Two of these pins hold the trigger of a caulking gun, 200,000 a year in all. Each passes through two aluminium cheeks with 6.1 mm holes, whose inner faces are 14 mm apart and outer faces 21.5 mm apart, and must stay in them for good. On one pin turns a frame boss 12.8 mm wide; on the other a hardened roller 13.8 mm long; both have 6.2 mm bores. The boss loads its pin with 2,300 N at the highest squeeze and half of that in normal work. The cheeks must not be cracked or pinched together when the pins are fixed, and the gun is used in the wet.

A 6 mm semi-tubular rivet in soft C10C, cold headed and zinc plated, fits the holes and needs no nut or clip. A domed head 10 mm across spreads the clamping on one cheek. On the other side only the hollow tail is rolled out, to 8 mm, which takes far less force than upsetting a solid end and spares the cast cheeks. The 4.4 mm tail hole is left only 0.8 mm deep before its point, so the shank is solid at both shear planes and between them.

Shear is slight: 2,300 N over two sections of 28 mm² is 41 MPa. Bending decides. Taken as a beam between the middles of the cheeks, the pin sees about 6,500 Nmm, or 310 MPa, at the highest squeeze and 155 MPa in normal work. The first figure is above the yield of soft C10C, roughly 200 to 250 MPa, so the pin's outer skin gives at the highest squeeze; normal work stays below it. The whole section would give only at 7,200 to 9,000 Nmm, so the pin may take a slight bend but should not fold. Whether the trigger still turns freely after such squeezes has to be tested.

The part in CadQuery (millimetres):

```python
"""Rivet. The head bears on z = 0; the hollow tail is rolled over the far cheek."""

import math

import cadquery as cq

RIVET_HEAD_D, RIVET_HEAD, RIVET_RIM = 10, 2.2, 0.5
RIVET_D = 6
RIVET_GRIP = 21.5
RIVET_BORE, RIVET_BORE_DEEP, RIVET_POINT, RIVET_ROLL_D, RIVET_ROLL = 4.4, 0.8, 0.8, 8, 1

grip = RIVET_GRIP

# The domed head is a spherical cap, level at the axis
dome_h = RIVET_HEAD - RIVET_RIM
dome_r = ((RIVET_HEAD_D / 2) ** 2 + dome_h**2) / (2 * dome_h)
dome_a = math.asin(RIVET_HEAD_D / 2 / dome_r) / 2
dome_mid = (dome_r * math.sin(dome_a), RIVET_HEAD - dome_r * (1 - math.cos(dome_a)))

result = (
    cq.Workplane("XZ")
    .moveTo(0, RIVET_HEAD)
    .threePointArc(dome_mid, (RIVET_HEAD_D / 2, RIVET_RIM))
    .lineTo(RIVET_HEAD_D / 2, 0)
    .lineTo(RIVET_D / 2, 0)
    .lineTo(RIVET_D / 2, -grip)
    .lineTo(RIVET_ROLL_D / 2, -grip)
    .threePointArc(((RIVET_ROLL_D + RIVET_BORE) / 4, -grip - RIVET_ROLL), (RIVET_BORE / 2, -grip))
    .lineTo(RIVET_BORE / 2, RIVET_BORE_DEEP - grip)
    .lineTo(0, RIVET_BORE_DEEP + RIVET_POINT - grip)
    .close()
    .revolve(360, (0, 0, 0), (0, 1, 0))
)
```
